A robot's gripper hangs from this one part, and is put on and taken off by hand many times a day. Datum: tool face, z up, the part's own axis.

It sits in an aluminium floor from z = -8 to 0, in a 14 mm reamed hole, with an 18.4 mm counterbore from z = 0 to 3 above it. The gripper comes up from below with a sliding latch, 3.9 mm thick, whose underside ends at z = -15.5. The latch has a 14.6 mm hole. At rest the hole stands 3 mm off centre, and two springs of 19 N together hold it there. Behind the hole, the latch's underside is a wedge of 8°, which starts 8 mm from this part's axis and has to bear on it. The gripper has room for it down to z = -21, in a 15 mm hole. Pull: up to 660 N. 5,000 a year.

The stud has to do two things: push the latch aside on the way in, and give its wedge a hard seat afterwards. The nose is 8 mm across, small enough to enter the offset hole, and widens at 35° to a 13.9 mm head. That moves the latch without a hand on the button. Past the head is a 7 mm neck, into which the latch springs back.

The head's upper side slopes at the wedge's 8°. The wedge bears on one side only, some 5.5 mm off the axis, so at 660 N the neck sees 660/38.5 + 660 x 5.5/33.7 = 125 MPa. That is little for hard steel, so wear decides the material and not strength: 420 stainless, turned from bar and hardened to 50 HRC.

An 18 x 3 mm flange hangs in the counterbore and takes the pull. The ground seat, 0.04 mm over its hole, only keeps the stud upright and still. The tip ends at z = -20.2, inside the gripper's room.

CAD program (CadQuery, mm):

```python
"""Changer stud. Hangs by its flange in the changer; its nose pushes the latch aside as the gripper goes on"""

import math
import cadquery as cq

STUD_TIGHT = 0.04


def tan(degrees):
    return math.tan(math.radians(degrees))


CHANGER_H = 13.6
CHANGER_FLOOR = 8
CHANGER_PILOT = 3
PLATE_BOSS = 2
PLATE_TOP = PLATE_BOSS - CHANGER_H
STUD_D, STUD_FLANGE, STUD_NECK, STUD_LAND, STUD_NOSE, NOSE_ANGLE = 14, (18, 3), 7, 0.6, 8, 35
LATCH_T = 3.9
WEDGE = 8
WEDGE_SPAN = (-8, 2)
LATCH_AT = PLATE_TOP - LATCH_T


def half_section(points):
    """The outline to revolve: (radius, height), or (radius, height, corner radius)."""
    outline = [p[:2] for p in points]
    sketch = cq.Sketch().polygon(outline + outline[:1])
    for p in points:
        if len(p) > 2:
            corner = cq.selectors.NearestToPointSelector((p[0], p[1], 0))
            sketch = sketch.reset().vertices(corner).fillet(p[2])
    return sketch.reset()


def wedge_height(r):
    """Of the stud's head, where the latch's wedge lies on it."""
    return LATCH_AT + (-r - WEDGE_SPAN[0]) * tan(WEDGE)


def stud_profile():
    seat, head, neck, nose, flange = (STUD_D + STUD_TIGHT) / 2, STUD_D / 2 - 0.05, STUD_NECK / 2, STUD_NOSE / 2, STUD_FLANGE[0] / 2
    land, under = wedge_height(head) - STUD_LAND, CHANGER_PILOT - STUD_FLANGE[1]
    end = land - (head - nose) / tan(NOSE_ANGLE)
    return [(0, end), (nose, end), (head, land), (head, wedge_height(head)), (neck, wedge_height(neck), 0.5), (neck, PLATE_TOP + 0.5, 0.5), (head, -CHANGER_FLOOR + 0.5),
            (seat, -CHANGER_FLOOR + 1.5), (seat, under, 0.5), (flange, under), (flange, CHANGER_PILOT), (0, CHANGER_PILOT)]


points = stud_profile()

result = cq.Workplane("XZ").placeSketch(half_section(points)).revolve(360, (0, 0, 0), (0, 1, 0))
```
